A spraying drone's arms fold by hand. This lever pulls an arm tight against its stop and stays shut in flight.

Datum: the lever's pivot axis, z, at mid-width; x outward along the arm, y toward the arm, in mm, lever shut.

- The pivots are two 8 mm pins that stand out of lugs on the arm, from z = ±19 to ±24.
- The lever pulls a link whose end is a cross pin, 12 in diameter and 46 long, at (20, 3). An M5 rod with a nut 8 across flats goes through the pin's middle, toward a hook at (-59, -2).
- The arm's collar is 64 in diameter, with its axis along x at y = 46.
- It must carry a 6 × 4 magnet at (-16, 0), near the face z = 24, for a switch.
- The link pulls with 510 N. Unhooked, the cross pin must not fall out.
- The lever opens by about 56°, by gloved hand.
- 80,000 a year; fertiliser and mud.

With the link's ends where they are, its line passes 1.7 mm from the pivot on the arm's side. The pull therefore presses the shut lever against the arm, and it needs no catch.

I make the lever a channel, open toward the arm. It straddles the lugs with 4 mm cheeks, about 0.5 mm clear of them at the pivot, and its grip lies over the collar, out of the way. It reaches 96 mm beyond the pivot, which gives a gloved hand nearly five times the cross pin's 20 mm lever. A short horn on the other side ends the opening stroke and holds the magnet in a 6.1 mm hole.

The grip's tip slopes inward on the arm's side, so a plain end wall would thin to nothing there: a sharp 32° edge, 39 mm long, where fingers pull the lever open. I round it to a 1 mm radius, which lowers it by 2.3 mm.

Two ribs inside stand on either side of the link's nut. They support the cross pin close to the load, and the nut between them stops the pin from sliding out sideways.

Channel, ribs and horn all come from one die opening, so A380 die casting suits 80,000 a year. Only the cross holes are machined, and the pivot's are reamed.

The model, in CadQuery:

```python
"""Lock lever, shut. The origin is on the arm's hinge pin, so the lever's pivot is at (26, -88); the axes point as in the brief."""

import math
import cadquery as cq

DRAFT = 1.5                                   # moulded, die-cast and forged faces
ARM_OFFSET = 42                               # the arm's hinge pin to the collar's axis
COLLAR_R = 32
LEVER_PIVOT = (26, -88)
LEVER_PIN = (46, -85)
LUG_OUT = 19
LEVER_H = 24
PIVOT_D = 8
BARREL_D = 12
RIB_X, RIB_Z, RIB_Y = (35, 72), (8, 11.6), (75.5, 102)            # two ribs in the lever carry the link's pin and keep it in place
MAGNET_AT = (10, LEVER_PIVOT[1])


def pad(corners, half):
    """An extrusion to both sides of mid-width, through corners (x, y, radius)."""
    body = cq.Workplane("XY", origin=(0, 0, -half)).polyline([(x, y) for x, y, r in corners]).close().extrude(2 * half)
    for x, y, r in corners:
        if r:
            body = body.edges(cq.selectors.NearestToPointSelector((x, y, 0))).fillet(r)
    return body


def lever_blank():
    y, seat = LEVER_PIVOT[1], -ARM_OFFSET - math.sqrt(COLLAR_R ** 2 - (LUG_OUT + 0.9) ** 2)
    return pad([(-3, y, 3), (20, y - 10, 20), (62, y - 13, 30), (118, y - 9, 6), (122, y, 0),
                (116, y + 10, 4), (100, seat, 4), (70, seat, 4), (54, y + 14, 10), (20, y + 10, 20)], 30)


def lever_channel():
    """The room under the grip, and the gap between the cheeks; a rib stands on each side of the link's nut, and a wall closes the tip."""
    half = LUG_OUT + 1
    y = LEVER_PIVOT[1]

    def room(end, deep):
        return (
            cq.Workplane("XZ", origin=((end - 20) / 2, -62, 0))
            .rect(end + 20, 2 * half)
            .extrude(deep - 62, taper=1)
        )

    ribs = (
        cq.Workplane("ZX", origin=(sum(RIB_X) / 2, -RIB_Y[1], sum(RIB_Z) / 2))
        .placeSketch(cq.Sketch().rect(RIB_Z[1] - RIB_Z[0], RIB_X[1] - RIB_X[0]).vertices().fillet(1))
        .extrude(RIB_Y[1] - RIB_Y[0], taper=1)
        .mirror("XY", union=True)
    )
    wall = pad([(116.3, y - 12, 0), (129.3, y - 12, 0), (116.7, y + 9, 1)], 30)       # its edge is round, for the fingers that pull there
    return room(124, 7 - y).union(room(57, 110)).cut(ribs).cut(wall)


def lever_casting():
    """A channel that lies over the collar when it is shut; its horn ends the opening stroke."""
    # drafted both ways from a parting line at the pivot
    sides = (
        cq.Workplane("XZ", origin=(60, LEVER_PIVOT[1], 0))
        .rect(140, 2 * LEVER_H)
        .extrude(30, taper=DRAFT)
        .mirror("XZ", (0, LEVER_PIVOT[1], 0), union=True)
    )
    return lever_blank().intersect(sides).cut(lever_channel())


lever = (
    lever_casting()
    .copyWorkplane(cq.Workplane("XY", origin=(0, 0, LEVER_H + 1)))
    .pushPoints([LEVER_PIVOT]).hole(PIVOT_D + 0.1)
    .pushPoints([LEVER_PIN]).hole(BARREL_D + 0.5)
    .pushPoints([MAGNET_AT]).hole(6.1, 7)
)

result = lever
```
